A small combat robot needs a cover for its body, whose rim runs from x -54 to 56 and y ±26, measured from the robot's centre with x rearward. Screws hold it at x ±50 on the centreline (M3), at x 33, y ±19.5 (M4) and at x -58.5, y ±19.5 (M2); the last four also clamp two flat steel handles on top. A clear panel, 66.5 x 35 x 1.5 mm, must lie flush from x -35.5 to 31, and there must be openings for a charger's shroud (5.75 x 9.9 mm at x -48.1, y 10.2), a 3 mm lamp at x 35.5, a switch slider (3.4 x 7 mm with 3 mm of sideways travel) at x 42.5, and an aerial's 3 mm grommet at x 51, y 11. A hand may lean on it with 100 N, and five are made a year.

A flat cover with many openings suits sheet, so I rout it from 2.5 mm ABS. Every cut is made from above, in one set-up.

It measures 122 x 63 mm. It overhangs the rim by 7 mm in front, which puts material under the M2 screws at x -58.5. The long sides are waisted by 2.5 mm.

One window, 31.2 mm wide from x -46 to 38.3, serves panel and lamp, and a notch at its front corner makes room for the charger's shroud. The panel lies in a rebate 1.5 mm deep with 0.2 mm of play. That leaves a ledge 1 mm thick, which carries the panel for 1.9 mm along each long side. The handles close over the panel's edges, so it needs no screws.

The slider gets a slot of 4.8 x 11.8 mm, which covers its travel with 0.9 mm to spare at each end.

The part in CadQuery (millimetres):

```python
"""Lid."""

import cadquery as cq

SIDES = (-1, 1)  # left, right
M2_CLEAR = 2.4
M3_CLEAR = 3.4
M4_CLEAR = 4.5
LID_L = 122
LID_W = 63
LID_T = 2.5
LID_WAIST = 2.5
LID_R = 2
LID_EDGE = 0.6
LID_SCREW_X = 50
WINDOW_FRONT, WINDOW_REAR, WINDOW_W, WINDOW_R = -46, 38.3, 31.2, 8
PANEL_FRONT = -35.5
PANEL_REAR = 31
PANEL_W = 35
PANEL_T = 1.5
PANEL_R = 2
PANEL_TAIL_R = 12
PANEL_PLAY, CUTTER_R = 0.2, 1.2
FORK_X = -LID_L / 2
FORK_Y = 19.5
NECK_SCREW_X = 2.5
HANDLE_SCREW_X = 94
SWITCH_X = 42.5
SLIDER = (3.4, 7, 6.4)
SWITCH_TRAVEL = 3
CHARGE_AT = (-48.1, 10.2)
CHARGER_ROOM = (7, 10.8)
ANTENNA_AT = (51, 11)
GROMMET_HOLE = 3


def rounded(corners, height):
    """A prism from (x, y, radius) corners."""
    body = cq.Workplane("XY").polyline([c[:2] for c in corners]).close().extrude(height)
    for x, y, radius in corners:
        if radius:
            body = body.edges(cq.selectors.NearestToPointSelector((x, y, height / 2))).fillet(radius)
    return body


def symmetric(corners):
    """Corners of one half, followed by their mirror image about the x axis."""
    return corners + [(x, -y, radius) for x, y, radius in reversed(corners)]


LID_SCREWS = [(k * LID_SCREW_X, 0) for k in SIDES]
NECK_SCREWS, HANDLE_SCREWS = ([(FORK_X + x, side * FORK_Y) for side in SIDES] for x in (NECK_SCREW_X, HANDLE_SCREW_X))


def window_corners():
    """The lid's window, with the notch in which the charge plug stands."""
    notch_x, notch_y = CHARGE_AT[0] - CHARGER_ROOM[0] / 2, CHARGE_AT[1] - CHARGER_ROOM[1] / 2
    half = WINDOW_W / 2
    return [(WINDOW_FRONT, -half, PANEL_R), (WINDOW_REAR, -half, WINDOW_R), (WINDOW_REAR, half, WINDOW_R),
            (notch_x, half, CUTTER_R), (notch_x, notch_y, CUTTER_R), (WINDOW_FRONT, notch_y, CUTTER_R)]


def panel_corners(play=0.0):
    return symmetric([(PANEL_FRONT - play, -PANEL_W / 2 - play, PANEL_R + play), (PANEL_REAR + play, -PANEL_W / 2 - play, PANEL_TAIL_R + play)])


SLIDER_SLOT = (SLIDER[0] + 1.4, SLIDER[1] + SWITCH_TRAVEL + 1.8)
LID_HOLES = {M2_CLEAR: NECK_SCREWS, GROMMET_HOLE: [ANTENNA_AT], M3_CLEAR: LID_SCREWS, M4_CLEAR: HANDLE_SCREWS}


def lid_blank():
    """A rectangular plate whose long sides are waisted."""
    return (
        cq.Workplane("XY")
        .moveTo(-LID_L / 2, -LID_W / 2)
        .threePointArc((0, -(LID_W / 2 - LID_WAIST)), (LID_L / 2, -LID_W / 2))
        .lineTo(LID_L / 2, LID_W / 2)
        .threePointArc((0, LID_W / 2 - LID_WAIST), (-LID_L / 2, LID_W / 2))
        .close()
        .extrude(LID_T)
        .edges("|Z").fillet(LID_R)
        .faces(">Z").edges().chamfer(LID_EDGE)
    )


slider_slot = (
    cq.Workplane("XY", origin=(SWITCH_X, 0, 0))
    .rect(*SLIDER_SLOT)
    .extrude(LID_T)
    .edges("|Z").fillet(CUTTER_R)
)

lid = (
    lid_blank()
    .cut(rounded(window_corners(), LID_T))
    .cut(rounded(panel_corners(PANEL_PLAY), PANEL_T).translate((0, 0, LID_T - PANEL_T)))
    .cut(slider_slot)
)
for d, places in LID_HOLES.items():
    lid = lid.cut(cq.Workplane("XY").pushPoints(places).circle(d / 2).extrude(LID_T))

result = lid
```
